- Cradles the petrol tank of a mower, just ahead of an upright bulkhead.
- Datum: the bulkhead's front face, the machine's centre line, and the underside of a flat lid that closes the top.
- Tank: plastic, 143 long, 275 wide, 127 mm high, about 4 kg full. It starts 8.5 mm ahead of the bulkhead, its top level with the lid, on foam pads squeezed to 3 mm all round.
- Fuel cock: in the tank's front wall, 100 mm left of centre, 35 mm below the lid. Keep it free.
- Fixings: M6 screws through the bulkhead, 125 mm each side and 152 mm below the lid; M6 screws through the lid, 80 mm ahead and 159.5 mm each side.
- Machinery underneath rises to 175 mm below the lid.
- Vibration, and shocks of 3 g.
- 400 a year, no press tools.

The tank needs a floor, two sides and something to hang from. A hat section gives all three: floor and sides enclose 281 mm, the tank plus two pads, and 30 mm flanges lie under the lid for its screws.

At 3 g the tank weighs only about 120 N, so 2 mm DC01 sheet is ample. It is laser cut and folded, with no tool of its own.

Fore and aft, a 150 mm tongue is bent up at each end, 44 mm high. It stops the tank from sliding, yet stays narrow and low enough to leave the cock free.

Two tabs, 22 mm wide, turn down against the bulkhead. They hold the lower edge while the lid holds the upper one, so the tray cannot tip forward. They end 164 mm below the lid, 11 mm above the machinery.

Clinch nuts take all four screws, because 2 mm sheet is too thin for an M6 thread.

CAD program (CadQuery, mm):

```python
"""Fuel tray. A hat section with two tabs for the bulkhead, and a tongue bent up at each end of the tank.

x points ahead, y to the left and z up. The bulkhead's front face is x = 80, the centre line y = 0 and the lid's underside z = 572.
"""

import cadquery as cq

RIGHT, LEFT = -1, 1
SIDES = (RIGHT, LEFT)
CLINCH = {4: (5.4, 7.9, 2), 6: (8.7, 11, 4)}  # shank, body, height
PAD_GAP = 3
BODY_TOP = 572
PANEL_T = 2
BEND_IN, BEND_OUT = PANEL_T, 2 * PANEL_T  # bend radii
BULKHEAD_X = 80
FUEL_TANK = (143, 275, 127)
FUEL_TANK_X = 160
FUEL_FLOOR = BODY_TOP - FUEL_TANK[2] - PAD_GAP
FUEL_TRAY_Y, FUEL_FLANGE_W, FUEL_STOP = FUEL_TANK[1] / 2 + PAD_GAP, 30, (150, 44)
FUEL_LID_SCREWS = [(58, side * 100) for side in SIDES] + [(160, side * (FUEL_TRAY_Y + 19)) for side in SIDES]
FUEL_TRAY_SCREWS = [(side * 125, FUEL_FLOOR - 22) for side in SIDES]

y, floor, rear, front = FUEL_TRAY_Y, FUEL_FLOOR, BULKHEAD_X + 12, FUEL_TANK_X + FUEL_TANK[0] / 2 - 30
end = FUEL_TANK[0] / 2 + PAD_GAP  # from the middle of the tank

# Hat section
part = (
    cq.Workplane("YZ", origin=(rear, 0, 0))
    .moveTo(0, floor)
    .lineTo(y - BEND_IN, floor)
    .tangentArcPoint((BEND_IN, BEND_IN))
    .lineTo(y, BODY_TOP - BEND_OUT)
    .tangentArcPoint((BEND_OUT, BEND_OUT))
    .lineTo(y + FUEL_FLANGE_W, BODY_TOP)
    .line(0, -PANEL_T)
    .lineTo(y + BEND_OUT, BODY_TOP - PANEL_T)
    .tangentArcPoint((-BEND_IN, -BEND_IN))
    .lineTo(y + PANEL_T, floor + BEND_IN)
    .tangentArcPoint((-BEND_OUT, -BEND_OUT))
    .lineTo(0, floor - PANEL_T)
    .mirrorY()
    .extrude(front - rear)
)

# Tongues at the ends of the tank
tongues = (
    cq.Workplane("XZ", origin=(FUEL_TANK_X, 0, 0))
    .moveTo(0, floor)
    .lineTo(end - BEND_IN, floor)
    .tangentArcPoint((BEND_IN, BEND_IN))
    .lineTo(end, floor + FUEL_STOP[1])
    .line(PANEL_T, 0)
    .lineTo(end + PANEL_T, floor + BEND_IN)
    .tangentArcPoint((-BEND_OUT, -BEND_OUT))
    .lineTo(0, floor - PANEL_T)
    .mirrorY()
    .extrude(FUEL_STOP[0] / 2, both=True)
)
part = part.union(tongues)

# Tabs for the bulkhead
for tab_y, _ in FUEL_TRAY_SCREWS:
    tab = (
        cq.Workplane("XZ", origin=(0, tab_y, 0))
        .moveTo(rear + 2, floor)
        .lineTo(BULKHEAD_X + BEND_OUT, floor)
        .tangentArcPoint((-BEND_OUT, -BEND_OUT))
        .lineTo(BULKHEAD_X, floor - 34)
        .line(PANEL_T, 0)
        .lineTo(BULKHEAD_X + PANEL_T, floor - BEND_OUT)
        .tangentArcPoint((BEND_IN, BEND_IN))
        .lineTo(rear + 2, floor - PANEL_T)
        .close()
        .extrude(11, both=True)
    )
    part = part.union(tab)

# Holes for the clinch nuts
part = (
    part.copyWorkplane(cq.Workplane("XY", origin=(0, 0, BODY_TOP)))
    .pushPoints(FUEL_LID_SCREWS[2:])
    .hole(CLINCH[6][0], 3)
)
part = (
    part.copyWorkplane(cq.Workplane("ZY", origin=(BULKHEAD_X, 0, 0)))
    .pushPoints([(screw_z, screw_y) for screw_y, screw_z in FUEL_TRAY_SCREWS])
    .hole(CLINCH[6][0], 3)
)

result = part
```
